A 65 g toy quadcopter needs 200,000 of these rotors a year, each turning clockwise seen from above and lifting 16.3 g in hover from a motor that gives 0.77 mNm at 19,700 rpm, with a top speed of 24,000 rpm. The 1 mm shaft stands 5 mm out of the motor's face; a lip round it, with a 4.4 mm opening, rises 0.9 mm above that face, the spokes below reach 1.5 mm above it at 27.5 mm radius, and the guard ring's bore there is 31.6 mm in radius, with its top at 6.7 mm. Blades hit walls and fingers, and an anticlockwise rotor of the same size is fitted on the same line, so the two must be told apart.

Because the blades hit things, I want them to bend rather than chip, so the rotor is a PP moulding, gated at the hub. Two blades span 55 mm, which leaves 4 mm to the ring.

The chord grows to 7.8 mm and the blade angle falls from 34 degrees at the root to 9 at the tip, as the speed rises along the blade. The section has 5 % camber and is 0.75 mm thick over most of the span. Toward the trailing edge it thins mainly over the last 1.3 mm, to an edge of 0.2 mm, so that it fills. At 24,000 rpm a 0.1 g blade pulls with about 9 N on 3 mm² at its root, or 3 MPa.

The hub's 0.95 mm bore presses onto the shaft over 4 mm, after a short lead-in. Its foot is 3.7 mm across and fits inside the motor's lip. A raised dot under each blade marks this hand. A dimple on top keeps the gate's stub below the surface.

The hub's shape lets it leave its mould cleanly. If it widened from 3.4 mm just under the blades to 3.8 mm at the foot, the mould half that shapes the blades' undersides would catch above the foot by 0.2 mm a side. So the hub is 3.8 mm across and straight where the parting line crosses it from blade to blade, from 4.1 to 6.1 mm above the motor's face, and tapers by 1 degree a side from there, up to its top and down to 3.7 mm at its foot.

The model, in FreeCAD:

```python
"""Side propeller."""

import math

import FreeCAD as App
import Part
from FreeCAD import Vector

DRAFT = 1
SHAFT_L = 5
BLADE = [(0.8, 2.6, 34, 1.25), (3, 4.1, 28, 1.1), (6, 5.7, 22, 0.9), (10, 7.1, 17, 0.75), (14, 7.8, 14, 0.75), (18, 7.8, 12, 0.75),
         (21.5, 6.9, 10.5, 0.75), (24, 5.7, 10, 0.75), (25.8, 4.2, 9.5, 0.7), (26.9, 2.7, 9, 0.55), (27.5, 1, 9, 0.35)]
AEROFOIL, CAMBER_AT = [(0, 0), (0.07, 0.7), (0.3, 1), (0.52, 1)], 0.4
BLADE_TAPER, TAPER_SHARE = 1.3, 0.9  # it thins to the trailing edge mainly over this last stretch, so that it fills
BLADE_Z, BLADE_EDGE, CAMBER = 5.1, 0.2, 0.05  # camber as a share of the chord
HAND_DOT_D = 1.4
HAND_DOT_H = 0.3
BLADE_DOT_ROW = 2
HUB_D, HUB_FOOT, HUB_TOP, HUB_DOME = 3.8, 0.7, 7.5, 0.8
HUB_BAND = 1  # the hub is straight so far above and below BLADE_Z, where the parting line crosses it, and tapers from there both ways
HUB_DIMPLE_D, HUB_DIMPLE_H = 1.2, 0.6  # the gate's stub lies in it
HUB_BORE = 0.95
HUB_BORE_TOP = SHAFT_L
LEAD_IN = 0.3


def lean(height, angle=DRAFT):
    return abs(height) * math.tan(math.radians(angle))


def pin(at, d, z0, z1, draft=DRAFT):
    """A round boss or hole, d across at z0, that widens toward z1."""
    return Part.makeCone(d / 2, d / 2 + lean(z1 - z0, draft), abs(z1 - z0), Vector(*at, z0), Vector(0, 0, z1 - z0))


def turned(wire):
    return Part.Face(wire).revolve(Vector(0, 0, 0), Vector(0, 0, 1), 360)


def chord_point(row, hand, along, up=0.0):
    """A point of one blade's section, from -0.5 at the trailing edge to 0.5 at the leading edge. hand: 1 turns anticlockwise from above."""
    radius, chord, angle, _ = row
    return Vector(-hand * along * chord * math.cos(math.radians(angle)), radius, along * chord * math.sin(math.radians(angle)) + up)


def blade_line(row, hand, side):
    """From the leading edge aft along a section's back (1), its mean line (0) or its face (-1)."""
    _, chord, _, thickness = row
    stations = [*AEROFOIL, (1 - min(BLADE_TAPER / chord, 0.3), TAPER_SHARE), (1, 0)]
    rise = lambda aft: CAMBER * chord * (1 - ((aft - CAMBER_AT) / (CAMBER_AT if aft < CAMBER_AT else 1 - CAMBER_AT)) ** 2)
    points = [chord_point(row, hand, 0.5 - aft, rise(aft) + side * (BLADE_EDGE + full * (thickness - BLADE_EDGE)) / 2) for aft, full in stations]
    curve = Part.BSplineCurve()
    curve.interpolate(Points=points, Parameters=[math.sqrt(aft) for aft, _ in stations])
    return curve


def blade_section(row, hand):
    back, face = blade_line(row, hand, 1), blade_line(row, hand, -1)
    return Part.Wire([back.toShape(), Part.makeLine(back.EndPoint, face.EndPoint),
                      face.toShape(), Part.makeLine(face.StartPoint, back.StartPoint)])


hand = -1
hub_way = 1

shoulder = HUB_D / 2 - lean(HUB_TOP - HUB_DOME - BLADE_Z - HUB_BAND)
side = [(shoulder, HUB_TOP - HUB_DOME), (HUB_D / 2, BLADE_Z + HUB_BAND), (HUB_D / 2, BLADE_Z - HUB_BAND),
        (HUB_D / 2 - lean(BLADE_Z - HUB_BAND - HUB_FOOT), HUB_FOOT), (0, HUB_FOOT), (0, HUB_TOP), (shoulder - HUB_DOME, HUB_TOP)]
side = [Vector(r, 0, hub_way * z) for r, z in side]
inset = HUB_DOME * (1 - math.sqrt(0.5))
dome = Part.Arc(side[-1], Vector(shoulder - inset, 0, hub_way * (HUB_TOP - inset)), side[0]).toShape()
hub = turned(Part.Wire(Part.makePolygon(side).Edges + [dome]))

blade = [Part.makeLoft([blade_section(row, hand) for row in BLADE], True, False, False, 8)]
if hand < 0:
    radius, chord, _, thickness = BLADE[BLADE_DOT_ROW]
    blade.append(pin((0, radius), HAND_DOT_D, CAMBER * chord - thickness / 2 - HAND_DOT_H, CAMBER * chord - 0.1, 5))
blade = [shape.translated(Vector(0, 0, hub_way * BLADE_Z)) for shape in blade]
opposite = [shape.rotated(Vector(0, 0, 0), Vector(0, 0, 1), 180) for shape in blade]
prop = hub.multiFuse(blade + opposite).removeSplitter()

bore = [(0, HUB_FOOT), (HUB_BORE / 2 + LEAD_IN, HUB_FOOT), (HUB_BORE / 2, HUB_FOOT + LEAD_IN), (HUB_BORE / 2, HUB_BORE_TOP), (0, HUB_BORE_TOP), (0, HUB_FOOT)]
prop = prop.cut(turned(Part.makePolygon([Vector(r, 0, hub_way * z) for r, z in bore])))
prop = prop.cut(pin((0, 0), HUB_DIMPLE_D, hub_way * (HUB_TOP - HUB_DIMPLE_H), hub_way * (HUB_TOP + 1), 5))

result = prop
Part.show(result)
```
